Three keys of a handlebar display, worked with gloves, have to press three switches and keep water out. Datum: the front of the circuit board under the middle key, X along the row, Z toward the finger.

- Switches at X -19, 0 and 19: 1.5 mm high, 5.2 mm square, with 2 mm stems; 1.6 N, 0.25 mm stroke.
- The front shell's face is at Z 7.5. Its round-ended key holes are 8.2 x 5.7 mm.
- Round each hole, a rib 1 mm wide comes down to Z 1.15; its inner edge is 11.3 x 8.8 mm.
- Screw bosses, 4.4 mm in diameter, reach the board at X ±9.5.
- Free room on the board: X ±27, Y ±5.8, with round ends.

A press should take 1.5 to 3.5 N in all. The board has air vents under each key. IP65, -20 to +60 °C, 100,000 sets a year.

One silicone moulding does all three jobs: key, return spring and seal. Compression moulding suits its open shape.

The flange is 1.5 mm thick and lies on the board. The ribs press it to 1.15 mm, a squeeze of 23%, in a closed ring round each key. The bosses pass through 4.8 mm holes outside those rings, so they open no leak.

Each key is 7.5 x 5 mm, with 0.35 mm of play in its hole, and stands 1.8 mm above the face for a gloved finger. A sloping web about 0.5 mm thick carries it. I reckon 1 N for the web, so a press takes about 2.6 N; samples must confirm it.

Under the key, a 2.6 mm post ends 0.3 mm above the stem, so the switch isn't loaded at rest. Stacked tolerances could eat into the short stroke, which samples must also show.

The part in FreeCAD (millimetres):

```python
"""Keymat. Lies on the board, centred on the middle key."""

import FreeCAD as App
import Part
from FreeCAD import Vector

LEFT = -18.5
RIGHT = 41.5
MID = (LEFT + RIGHT) / 2
FACE = 33
KEY_Y, KEY_L, KEY_W, KEY_PROUD, KEY_PITCH = -12.8, 7.5, 5, 1.8, 19
KEYS = [(MID + i * KEY_PITCH, KEY_Y) for i in (-1, 0, 1)]
KEY_GAP = 0.3
KEY_POST_D = 2.6
WEB_OUT = 1.8
WEB_RISE = 1.1
WEB_DROP = 0.45
MAT_T = 1.5
MAT_RIM = 3.2
SWITCH_H = 1.5
BOARD_TOP = 25.5
BOSS_D = 4.4

top, foot, under = FACE + KEY_PROUD - BOARD_TOP, MAT_T - WEB_DROP, MAT_T - WEB_DROP + WEB_RISE


def slot_wire(length, width, z):
    r = width / 2
    c = length / 2 - r
    return Part.Wire([
        Part.LineSegment(Vector(-c, -r, z), Vector(c, -r, z)).toShape(),
        Part.Arc(Vector(c, -r, z), Vector(c + r, 0, z), Vector(c, r, z)).toShape(),
        Part.LineSegment(Vector(c, r, z), Vector(-c, r, z)).toShape(),
        Part.Arc(Vector(-c, r, z), Vector(-c - r, 0, z), Vector(-c, -r, z)).toShape(),
    ])


def slot(out, z):
    return slot_wire(KEY_L + 2 * out, KEY_W + 2 * out, z)


keys = [(x - MID, 0) for x, _ in KEYS]
crown = Part.makeLoft(
    [slot(WEB_OUT, MAT_T), slot(0, MAT_T + WEB_RISE), slot(-0.1, top)], True, True
)
rim = [e for e in crown.Edges if all(abs(v.Z - top) < 1e-5 for v in e.Vertexes)]
crown = crown.makeFillet(0.6, rim)
room = Part.makeLoft(
    [slot(WEB_OUT - 0.3, 0), slot(WEB_OUT - 0.3, foot), slot(-0.3, under)], True, True
)
post = Part.makeCylinder(KEY_POST_D / 2, WEB_RISE, Vector(0, 0, SWITCH_H + KEY_GAP))

mat = Part.Face(
    slot_wire(2 * KEY_PITCH + KEY_L + 2 * MAT_RIM, KEY_W + 2 * MAT_RIM, 0)
).extrude(Vector(0, 0, MAT_T))
# The bosses pass through it outside the seals
for x in (-KEY_PITCH / 2, KEY_PITCH / 2):
    mat = mat.cut(Part.makeCylinder(BOSS_D / 2 + 0.2, MAT_T + 2, Vector(x, 0, -1)))
for x, y in keys:
    at = Vector(x, y, 0)
    mat = mat.fuse(crown.translated(at)).cut(room.translated(at)).fuse(post.translated(at))

result = mat.removeSplitter()
Part.show(result)
```
